We need a hinged lid over a filter hatch in the curved top of a pool cleaner. Datum: machine centre, z from the floor.

The shell's surface runs through (x, z) = (165, 118), (148, 138), (124, 167), (95, 193), (60, 214). At y = ±147 it is 7% nearer the centre, and its height above z = 92 is 6% less. The hatch spans x 54.5 to 127 and y ±128.5; a finger recess begins at x = 148.

Two 3 mm pins lie on the axis x = 50, z = 224. They stand in shell lugs that begin at y = ±135.4 and reach inward to ±129. The lid swings 155 degrees by hand. A spring ball, 6.5 mm across, stands 1.5 mm out of a face at y = 128.4, pointing inward, at x = 88, z = 178; it pushes with 15 to 30 N.

A clear pane, x 60 to 124 and y ±114, is bonded underneath. Sun and chlorine; 40,000 a year.

The lid follows the shell with a 0.15 mm gap and is 3.2 mm thick. ASA suits the sun, and moulding gives the double curve, the hinge and the latch in one piece.

It overlaps the hatch all round and runs down to x = 168, where fingers can lift its lower edge with a long lever about the hinge. The opening for the pane is 52 x 216 mm, which leaves a 6 mm rim all round for the adhesive.

Two 8 mm knuckles sit just inside the shell's lugs. Their 3.2 mm bores leave 2.4 mm of plastic round the pins. Slides in the mould form these bores.

For the latch a 3 mm tongue hangs beside the spring ball, about 0.3 mm clear of its face. A 5.1 mm hole catches the ball without swallowing it. The tongue's lower edge has a 1.4 mm chamfer, which pushes the ball back when the lid is first set down from above, before its pins go in. But as the lid shuts on its hinge the tongue swings down and toward the hinge, and the ball crosses its upright edge at x = 82, at about z = 173.6, just above that chamfer. Left sharp, this edge would still push the ball back, but it would wear. So the upright edge on the hinge's side, toward the ball, has a chamfer too. It measures 2 mm: at 1.4 mm the ball would first meet the ridge between the two chamfers, and at 2 mm it lands on the slope. That leaves 1.5 mm of flat face before the hole.

The part in FreeCAD (millimetres):

```python
"""Filter lid."""

import math
import FreeCAD as App
import Part
from FreeCAD import Vector

DRAFT = 0.6
SIDE_Y = 147
DECK_Z = 92
DOME = [(175, 86), (171, 106), (165, 118), (148, 138), (124, 167), (95, 193), (60, 214), (30, 224), (0, 227)]
DOME_SHORTER = 0.07
DOME_LOWER = 0.06
LID_T = 3.2
LID_GAP = 0.15
LID_Y = 135
LID_LOW = 117
LID_NOSE = 168
HINGE_X = 50
HINGE_Z = 224
LATCH_X, LATCH_Z, LATCH_Y, WINDOW_X, WINDOW_Y = 88, 178, 128.4, (66, 118), 108


def tan(angle):
    return math.tan(math.radians(angle))


def polar(r, angle, centre=(0, 0)):
    return centre[0] + r * math.cos(math.radians(angle)), centre[1] + r * math.sin(math.radians(angle))


def both(points):
    """Half a symmetric line that ends on x = 0, with its other half."""
    return [*points, *[(-x, z) for x, z in points[::-1] if x]]


def rect(x0, x1, y0, y1, z=0, r=0):
    if not r:
        return Part.makePolygon([Vector(x, y, z) for x, y in ((x0, y0), (x1, y0), (x1, y1), (x0, y1), (x0, y0))])
    corners = [(x1 - r, y1 - r, 0), (x0 + r, y1 - r, 90), (x0 + r, y0 + r, 180), (x1 - r, y0 + r, 270)]
    arcs = [Part.makeCircle(r, Vector(x, y, z), Vector(0, 0, 1), a, a + 90) for x, y, a in corners]
    edges = []
    for i, arc in enumerate(arcs):
        last = arcs[i - 1]
        edges += [Part.makeLine(last.valueAt(last.LastParameter), arc.valueAt(arc.FirstParameter)), arc]
    return Part.Wire(edges)


def slab(x0, x1, y0, y1, z0, z1, r=0, draft=DRAFT):
    """A block of that outline at z0, which narrows toward z1."""
    e = abs(z1 - z0) * tan(draft)
    return Part.makeLoft([rect(x0, x1, y0, y1, z0, r), rect(x0 + e, x1 - e, y0 + e, y1 - e, z1, r and r - e)], True, True)


def dome(inset):
    """The body under the top shell's skin, or under a face that lies so far inside it."""
    sections = []
    for y in (-152, -76, 0, 76, 152):
        f = (y / SIDE_Y) ** 2
        curve = Part.BSplineCurve()
        curve.interpolate(Points=[Vector(x * (1 - DOME_SHORTER * f), y, DECK_Z + (z - DECK_Z) * (1 - DOME_LOWER * f)) for x, z in both(DOME)])
        line = curve.toShape()
        length = curve.length()
        points = []
        for k in range(29):
            u = curve.parameterAtDistance(length * k / 28, curve.FirstParameter) if k else curve.FirstParameter
            points.append(line.valueAt(u) + line.tangentAt(u).cross(Vector(0, 1, 0)) * inset)
        skin = Part.BSplineCurve()
        skin.interpolate(Points=points, Parameters=[float(k) for k in range(29)])
        sections.append(Part.Wire([skin.toShape(), Part.makeLine(points[-1], points[0])]))
    return Part.makeLoft(sections, True, False, False, 8)


KNUCKLE_D = 8
KNUCKLE_W = 5
LATCH_HOLE = 5.1

barrel = Part.makeCylinder(KNUCKLE_D / 2, 2 * LID_Y + 2, Vector(HINGE_X, -LID_Y - 1, HINGE_Z), Vector(0, 1, 0))
web = [(HINGE_X, HINGE_Z), (HINGE_X + 1, 170), (HINGE_X + 61, 170), polar(KNUCKLE_D / 2 - 0.1, 45, (HINGE_X, HINGE_Z))]
web = Part.Face(Part.makePolygon([Vector(x, -LID_Y - 1, z) for x, z in web + web[:1]])).extrude(Vector(0, 2 * LID_Y + 2, 0))
knuckles = barrel.fuse(web).removeSplitter()
knuckles = knuckles.common(slab(0, 120, -LID_Y - 0.6, LID_Y + 0.6, 170, 235))
knuckles = knuckles.cut(slab(0, 120, KNUCKLE_W - LID_Y + 0.3, LID_Y - 0.3 - KNUCKLE_W, 170, 235, draft=-DRAFT))

lid = dome(-LID_GAP - LID_T)
lid = lid.common(slab(HINGE_X - 0.5, LID_NOSE, -LID_Y - 1.3, LID_Y + 1.3, LID_LOW, 235))
lid = lid.fuse(knuckles).removeSplitter()
lid = lid.cut(dome(-LID_GAP))
lid = lid.cut(slab(*WINDOW_X, -WINDOW_Y, WINDOW_Y, 160, 230, 12, -DRAFT))

# takes the ball of the latch
tongue = slab(LATCH_X - 6, LATCH_X + 6, LATCH_Y - 3.4, LATCH_Y - 0.35, LATCH_Z - 6, 205, draft=-DRAFT)
# the upright edge that the ball crosses as the lid shuts
upright = [e for e in tongue.Edges if e.BoundBox.ZLength > 30 and e.CenterOfMass.x < LATCH_X and e.CenterOfMass.y > LATCH_Y - 2]
tongue = tongue.makeChamfer(2, upright)
low = [e for e in tongue.Edges if e.BoundBox.ZMax < LATCH_Z - 5.9 and e.CenterOfMass.y > LATCH_Y - 0.5]
tongue = tongue.makeChamfer(1.4, low)
tongue = tongue.common(dome(-LID_GAP - 1))
tongue = tongue.cut(Part.makeCylinder(LATCH_HOLE / 2, 4, Vector(LATCH_X, LATCH_Y - 4, LATCH_Z), Vector(0, 1, 0)))

lid = lid.fuse(tongue).removeSplitter()
lid = lid.cut(Part.makeCylinder(1.6, 2 * SIDE_Y, Vector(HINGE_X, -SIDE_Y, HINGE_Z), Vector(0, 1, 0)))

result = lid.removeSplitter()
Part.show(result)
```
